Body of the hydraulic brake in an artificial knee. Datum: lower pivot axis, z along the rod.
- Piston 24; its lower face works from z = 52 to 88.6, over a spring that needs 18.
- Gland: M26 × 1, 15 deep, flange 1.5. The rod's eye comes down to z = 119.6.
- Below, a reservoir piston 20, 15.5 long with 16.5 of travel, and its M22 × 1 cap, 6 deep.
- Between both: a check and a relief valve, 7 long.
- A second check valve feeds the rod side.
- Two valve cartridges, 9 × 14, port 7 below the shoulder, outlet at the end; 10 mm motors stand on them under a screwed cover.
- Pivot: a bush 10 × 8 in each flank, 3.6 kN each, between faces 42.2 apart. Higher up, 49 of width.
- 16 MPa; oil to 110 °C, cooled by air.
- 1,000 a year.

Castings can leak through pores at 16 MPa, so I mill the body from a 7075 block.

The stack sets its length. Cap, reservoir piston and travel put the reservoir's roof at z = 26 and the lower face at −12. Eight millimetres of floor hold the valves, the cylinder starts at 34, and the top at 116.5 leaves 1.6 under the eye.

Round the pressurised cylinder the front wall is the thinnest, 3 mm: 16 × (15² + 12²)/(15² − 12²) = 73 MPa. At the pivot the body is 42 wide, and the 8 mm bush seats leave 3 to the reservoir.

Both cartridges stand side by side in a block on the rear. Straight drillings, plugged at the surface, link them to the cylinder and to a low-pressure gallery, and a riser beside the cylinder serves the rod side. A narrow spine between the motors takes the cover's screws.

Five slanting grooves on the outer flank add only some 250 mm² of cooling surface, about 1% of the outside, so the plain faces do the cooling. Both bores are hard anodised 50 µm and honed, for the seals.

The part in build123d (millimetres):

```python
"""Damper body."""

import math
from build123d import *

FAR = 300  # reach of cuts that go right through
EDGE = 0.5  # lead-in chamfers
BUSH_WALL = 1
PIVOT_PIN_D = 8
PIVOT_BUSH = 8
BODY_FRONT, BODY_BACK, BODY_HALF, BODY_BOTTOM, BODY_TOP, BODY_BEVEL = 15, -16, 21, -12, 116.5, 1.8
BLOCK_BACK, BLOCK_BOTTOM, BLOCK_TOP = -31, 14, 44  # the valve block
BODY = [(BODY_FRONT, BODY_BOTTOM, 3.5), (BODY_FRONT, BODY_TOP), (BODY_BACK + 1.5, BODY_TOP), (BODY_BACK, BODY_TOP - 4), (BODY_BACK, BLOCK_TOP), (BLOCK_BACK, BLOCK_TOP), (BLOCK_BACK, BLOCK_BOTTOM + 6), (BLOCK_BACK + 3, BLOCK_BOTTOM), (BODY_BACK, BLOCK_BOTTOM), (BODY_BACK, BODY_BOTTOM, 1.5)]
RELIEF, RELIEF_HALF = (-3, 12, 72), 15.5  # the flanks are thinned in front of x, between two heights
FIN_D, FIN_PITCH, FIN_COUNT, FIN_SLANT, FIN_START, FIN_LENGTH = 3, 5.5, 5, 24, (-10, 113), 40
RISER_RIB, RISER_RIB_RISE = (-15, -6, 56, 96), 3
SPINE_HALF, SPINE_BACK, SPINE_TOP = 3, -24.5, 87  # carries the lid between the motors
BORE_D = 24
BORE_FLOOR = 34
GLAND_M = 26
GLAND_THREAD = 6.5
BALANCER_D = 20
BALANCER_ROOF = 26
BALANCER_M = 22
BALANCER_THREAD = 6
VALVE_X = -22
VALVE_Y = 8.5
VALVE_D = 9
PORT_Z, GALLERY_Z, PORT_D, WINDOW_D = 37, 23.5, 4, 3.5  # heights of the working ports and the low-pressure gallery; diameters of the cross drillings and of the riser's slanted one
RISER_AT = (-10, 15.5)
RISER_D = 5.25
FILL, BLEED = (8, 1, 8), (6, 0.75, 6)  # thread, pitch and length of the screw plugs at its lower and upper end
RISER_MOUTH, RISER_SLANT = 99.7, 42  # its slanted drilling from the cylinder
CHECK_D = 6.5
CHECK_LENGTH = 7
CHECK_THROAT = 4
REFILL_AT = (0, 4)
SAFETY_AT = (0, -4.5)
SAFETY_D = 5.5
DRILLINGS = [
    ((BLOCK_BACK, -VALVE_Y, PORT_Z), (1, 0, 0), 24),
    ((BLOCK_BACK, RISER_AT[1], PORT_Z), (1, 0, 0), RISER_AT[0] - BLOCK_BACK),
    ((BLOCK_BACK, 0, GALLERY_Z), (1, 0, 0), 25),
    ((BLOCK_BACK, RISER_AT[1], GALLERY_Z), (1, 0, 0), RISER_AT[0] - BLOCK_BACK),
    ((VALVE_X, BODY_HALF, PORT_Z), (0, -1, 0), BODY_HALF - VALVE_Y),
    ((VALVE_X, BODY_HALF, GALLERY_Z), (0, -1, 0), BODY_HALF + VALVE_Y),
]
VALVE_LID_SCREWS = (64, 83)
PITCH = {2: 0.4, 2.5: 0.45, 3: 0.5, 5: 0.8, 6: 1, 8: 1.25}  # ISO coarse threads
FINE = 1  # the pitch of the gland's and the cap's threads


def outline(points, plane=Plane.XZ):
    """A face through corners (u, v) or (u, v, radius)."""
    face = Face(Wire.make_polygon([p[:2] for p in points]))
    for u, v, radius in (p for p in points if len(p) == 3):
        face = face.fillet_2d(radius, [face.vertices().sort_by_distance((u, v, 0))[0]])
    return face.moved(plane.location)


def prism(points, low, high, plane=Plane.XZ):
    """An outline drawn out from low to high along its plane's normal."""
    return Solid.extrude(outline(points, plane.offset(low)), plane.z_dir * (high - low))


def oblong(u0, u1, v0, v1, radius=0):
    return [(u, v, radius) if radius else (u, v) for u, v in ((u0, v0), (u1, v0), (u1, v1), (u0, v1))]


def across(x, z, side=1):
    """A plane in the middle of the leg whose normal points to one side."""
    return Plane((x, 0, z), x_dir=(1, 0, 0), z_dir=(0, side, 0))


def polar(length, angle):
    return Vector(length * math.cos(math.radians(angle)), length * math.sin(math.radians(angle)))


def lean(angle):
    return math.tan(math.radians(angle))


def turned(points, on=Plane.XY):
    """A profile of (radius, z) revolved about a plane's normal."""
    return Solid.revolve(outline(list(dict.fromkeys(points))), 360, Axis.Z).moved(on.location)


def barrel(d, low, high, chamfers=(0, 0), on=Plane.XY):
    (a, b), r = chamfers, d / 2
    return turned([(0, low), (r - a, low), (r, low + abs(a)), (r, high - abs(b)), (r - b, high), (0, high)], on)


def bore(d, low, high, leads=(0, 0), on=Plane.XY):
    add(barrel(d, low, high, (-leads[0], -leads[1]), on), mode=Mode.SUBTRACT)


def pocket(points, low, high, plane=Plane.XZ):
    add(prism(points, low, high, plane), mode=Mode.SUBTRACT)


def drilled(d, at, along, depth):
    """A hole that ends in the drill's point."""
    add(turned([(0, 0), (d / 2, 0), (d / 2, depth), (0, depth + d / 2 * lean(20))], Plane(at, z_dir=along)), mode=Mode.SUBTRACT)


def tapped(m, at, along, depth):
    drilled(m - PITCH[m], at, along, depth + 2 * PITCH[m])
    bore(m, 0, depth, on=Plane(at, z_dir=along))


FINS = [(start, start + polar(FIN_LENGTH, -90 - FIN_SLANT)) for start in (Vector(FIN_START[0] + k * FIN_PITCH, FIN_START[1]) for k in range(FIN_COUNT))]
RELIEF_OUTLINE = oblong(RELIEF[0], 3 * BODY_FRONT, *RELIEF[1:], 9)
SPINE = oblong(-SPINE_HALF, SPINE_HALF, BLOCK_TOP + 10, SPINE_TOP, 2.5)
RISER_WAY = Vector(*RISER_AT).normalized()
RISER_FEED = Plane(RISER_WAY * (BORE_D / 2) + Vector(0, 0, RISER_MOUTH), z_dir=RISER_WAY * lean(RISER_SLANT) - Vector(0, 0, 1))
RISER_FEED_DEPTH = (Vector(*RISER_AT).length - BORE_D / 2) / math.sin(math.radians(RISER_SLANT))
BORE_MOUTH, BALANCER_MOUTH, SEAL_LEAD = BODY_TOP - GLAND_THREAD - 3 * FINE, BODY_BOTTOM + BALANCER_THREAD + 3 * FINE, 0.45
CHECK_TOP = BALANCER_ROOF + CHECK_LENGTH
RISER_ENDS = [Plane((*RISER_AT, z), z_dir=(0, 0, out)) for z, out in ((BODY_BOTTOM, -1), (BODY_TOP, 1))]

riser = Plane((*RISER_AT, 0))
with BuildPart() as part:
    extrude(outline(BODY), BODY_HALF, both=True)
    chamfer(part.edges().group_by(Axis.Z)[-1].filter_by(Axis.X), BODY_BEVEL)
    add(prism(SPINE, SPINE_BACK, BODY_BACK, Plane.YZ))
    add(prism(oblong(*RISER_RIB, 4), -BODY_HALF - RISER_RIB_RISE, -BODY_HALF))
    for side in (-1, 1):
        pocket(RELIEF_OUTLINE, side * RELIEF_HALF, side * FAR)
    # Cooling grooves in the outer flank
    for start, end in FINS:
        along = Plane((start.X, -BODY_HALF - 0.1, start.Y), x_dir=(0, -1, 0), z_dir=((end - start).X, 0, (end - start).Y))
        r = FIN_D / 2
        add(turned([(0, -r), (r, -r, r - 0.01), (r, FIN_LENGTH + r, r - 0.01), (0, FIN_LENGTH + r)], along), mode=Mode.SUBTRACT)
    # Cylinder, balancer, and the check and relief valves between them
    bore(BORE_D, BORE_FLOOR, BORE_MOUTH, (0, SEAL_LEAD))
    bore(GLAND_M - FINE, BORE_MOUTH, BODY_TOP)
    bore(GLAND_M, BODY_TOP - GLAND_THREAD - 1.5 * FINE, BODY_TOP)
    bore(BALANCER_D, BALANCER_MOUTH, BALANCER_ROOF, (SEAL_LEAD, 0))
    bore(BALANCER_M - FINE, BODY_BOTTOM, BALANCER_MOUTH)
    bore(BALANCER_M, BODY_BOTTOM, BODY_BOTTOM + BALANCER_THREAD + 1.5 * FINE)
    for d, place in ((CHECK_D, REFILL_AT), (SAFETY_D, SAFETY_AT)):
        bore(d, BALANCER_ROOF, CHECK_TOP, on=Plane((*place, 0)))
        bore(CHECK_THROAT, CHECK_TOP, BORE_FLOOR, on=Plane((*place, 0)))
    # Riser to the rod side, with the seat of its check valve and the fill and bleed ports
    bore(RISER_D, BODY_BOTTOM, BODY_TOP, on=riser)
    bore(CHECK_D, BODY_BOTTOM, CHECK_TOP, on=riser)
    for (m, pitch, length), mouth in zip((FILL, BLEED), RISER_ENDS):
        bore(m - pitch, -length - 4 * pitch, 0, on=mouth)
        bore(m, -length - 2 * pitch, 0, on=mouth)
    drilled(WINDOW_D, RISER_FEED.offset(-PORT_D).origin, RISER_FEED.z_dir, RISER_FEED_DEPTH + PORT_D)
    # Valve bores, cross drillings, pivot bushes and lid screws
    for side in (-1, 1):
        bore(VALVE_D, BLOCK_BOTTOM, BLOCK_TOP, (0, EDGE / 2), Plane((VALVE_X, side * VALVE_Y, 0)))
        bore(PIVOT_PIN_D + 2 * BUSH_WALL, BODY_HALF - PIVOT_BUSH, BODY_HALF, (0, EDGE), across(0, 0, side))
    for at, along, depth in DRILLINGS:
        drilled(PORT_D, at, along, depth)
    for z in VALVE_LID_SCREWS:
        tapped(2.5, (SPINE_BACK, 0, z), (1, 0, 0), 8)

result = part.part
```
